Between draws, solvent at 600 bar flows through the chamber of a metering pump, where a 3.175 mm piston moves; its head is needed 4,000 times a year and comes off for seal changes. From the rear face, forward, the piston's tip travels between 8.3 and 21 mm, and a seal of 6.35 mm outside and 3 mm length, pushed in from behind, is backed by a 6.3 mm nose that ends at 4 mm. Capillaries with 10-32 coned fittings arrive from above and below; the block behind is 53 × 32 mm, with two M5 screws 21 mm either side of the axis and M4 threads at (-18, -11) and (18, 11); whatever passes the seal must leave at the bottom through a 2.5 mm tube.

I turn the head from 316 bar and bore chamber and seal gland in one chucking, so piston and seal share an axis. The chamber is 3.4 mm wide, 0.11 mm round the piston. Liquid enters below, near the seal, and leaves on top, near the piston's tip, so it flows upward along the piston and takes bubbles along. With a 32 mm body the bore sees 61 MPa. Where the ports break into it, the stress is about three times that, plus the 60 MPa inside the port itself: 3 × 61 + 60 = 243 against a yield near 205. So a small spot at each of these edges yields when the head is first put under pressure. Counting the 60 MPa that press on its surface, the stress there swings by 303, under twice the yield (410), so the spot stays elastic from then on. Pressure on the seal's circle pushes the head off with 60 × 31.7 = 1,900 N, 950 N for each M5 screw in the 6 mm flange. A 20 degree lead-in from 6.9 mm closes the seal's lips gently, and the gland is polished. Behind it a 12 mm gutter and a 2 mm drain lead leakage to the tube's seat.

The model, in CadQuery:

```python
"""Metering head."""

import math
import cadquery as cq

PORT_THREAD = 4.83
PORT_DRILL = 4.05
PORT_DEPTHS, TUBE_D, CONE_D, CONE_ANGLE = (4.2, 5.4, 10), 1.6, 3.4, 40  # depths of thread, drilled hole and tube seat; the ferrule seals in the cone
CONE_FROM = PORT_DEPTHS[1] + 0.3 * (PORT_DRILL - CONE_D)
CONE_TO = CONE_FROM + (CONE_D - TUBE_D) / 2 / math.tan(math.radians(CONE_ANGLE / 2))
HEAD_BORE = 0.8
HEAD_D = 32
HEAD_FRONT = 44
HEAD_REAR = 68
BLOCK_W = 53
BLOCK_HOLES = 42
OUTLET_Y = 50
INLET_Y = 57.5
HEAD_L, FLANGE_T, CHAMBER_D, CHAMBER_L = HEAD_REAR - HEAD_FRONT, 6, 3.4, 21.5
SEAL_D, SEAL_L, SEAL_HEEL, SEAL_MOUTH, SEAL_RAMP = 6.35, 3, 4, 6.9, 20  # the gland of a 1/8 x 1/4 inch seal; its lead-in starts wider than the free lips
GUTTER_D = 12
GUTTER_L = 2.5
DRAIN_Z = 2.2
DRIP_TUBE = (2.5, 10, 4)
ADAPTER_SCREWS = [(side * 18, side * 11) for side in (-1, 1)]  # they keep head and adapter together off the drive
EDGE = 0.6


def drill(mouth, way, steps):
    """A drilled hole along y (way is 1 or -1) from its contour (diameter, depth)."""
    section = [(0, -0.5), (steps[0][0] / 2, -0.5), *[(d / 2, depth) for d, depth in steps], (0, steps[-1][1])]
    if steps[-1][0] == 0:
        section.pop()
    plane = cq.Plane(origin=mouth, xDir=(way, 0, 0), normal=(0, 0, 1))
    return cq.Workplane(plane).polyline(section).close().revolve(360, (0, 0, 0), (0, 1, 0))


RAMP_END = GUTTER_L + (SEAL_MOUTH - SEAL_D) / 2 / math.tan(math.radians(SEAL_RAMP))
HEAD = [
    # outside, chamfered at both ends
    (BLOCK_W / 2 - EDGE, 0),
    (BLOCK_W / 2, EDGE),
    (BLOCK_W / 2, FLANGE_T),
    (HEAD_D / 2, FLANGE_T),
    (HEAD_D / 2, HEAD_L - EDGE),
    (HEAD_D / 2 - EDGE, HEAD_L),
    (0, HEAD_L),
    # chamber, seal gland and gutter
    (0, CHAMBER_L + 1),
    (CHAMBER_D / 2, CHAMBER_L),
    (CHAMBER_D / 2, SEAL_HEEL + SEAL_L),
    (SEAL_D / 2, SEAL_HEEL + SEAL_L),
    (SEAL_D / 2, RAMP_END),
    (SEAL_MOUTH / 2, GUTTER_L),
    (GUTTER_D / 2, GUTTER_L),
    (GUTTER_D / 2, 0),
]

# drip tube seat and drain; the drain ends in the drill's point
DRIP_D, DRAIN_D, DRAIN_L = DRIP_TUBE[0] + 0.1, 2, (HEAD_D - GUTTER_D) / 2 + 0.5
DRAIN_HOLE = [
    (DRIP_D, DRIP_TUBE[2]),
    (DRAIN_D, DRIP_TUBE[2] + 0.3 * (DRIP_D - DRAIN_D)),
    (DRAIN_D, DRAIN_L),
    (0, DRAIN_L + 0.3 * DRAIN_D),
]

# a port for a 1/16 inch fitting: thread, cone, tube seat and passage
THREAD_L, DRILLED_L, SEAT_L = PORT_DEPTHS
PORT = [
    (PORT_THREAD, THREAD_L),
    (PORT_DRILL, THREAD_L),
    (PORT_DRILL, DRILLED_L),
    (CONE_D, CONE_FROM),
    (TUBE_D, CONE_TO),
    (TUBE_D, SEAT_L),
    (HEAD_BORE, SEAT_L + 0.3 * (TUBE_D - HEAD_BORE)),
    (HEAD_BORE, HEAD_D / 2 - 1),
]

head = cq.Workplane("XZ").polyline(HEAD).close().revolve(360, (0, 0, 0), (0, 1, 0))

# flats and screw holes of the flange
flats = (
    cq.Workplane("XY")
    .pushPoints([(0, side * (HEAD_D / 2 + 10)) for side in (-1, 1)])
    .rect(BLOCK_W, 20)
    .extrude(FLANGE_T)
)
block_holes = cq.Workplane("XY").rarray(BLOCK_HOLES, 1, 2, 1).circle(5.5 / 2).extrude(FLANGE_T)
adapter_holes = cq.Workplane("XY").pushPoints(ADAPTER_SCREWS).circle(4.5 / 2).extrude(FLANGE_T)
head = head.cut(flats).cut(block_holes).cut(adapter_holes)

head = head.cut(drill((0, -HEAD_D / 2, DRAIN_Z), 1, DRAIN_HOLE))
for side, y in ((1, OUTLET_Y), (-1, INLET_Y)):
    head = head.cut(drill((0, side * HEAD_D / 2, HEAD_REAR - y), -side, PORT))

result = head
```
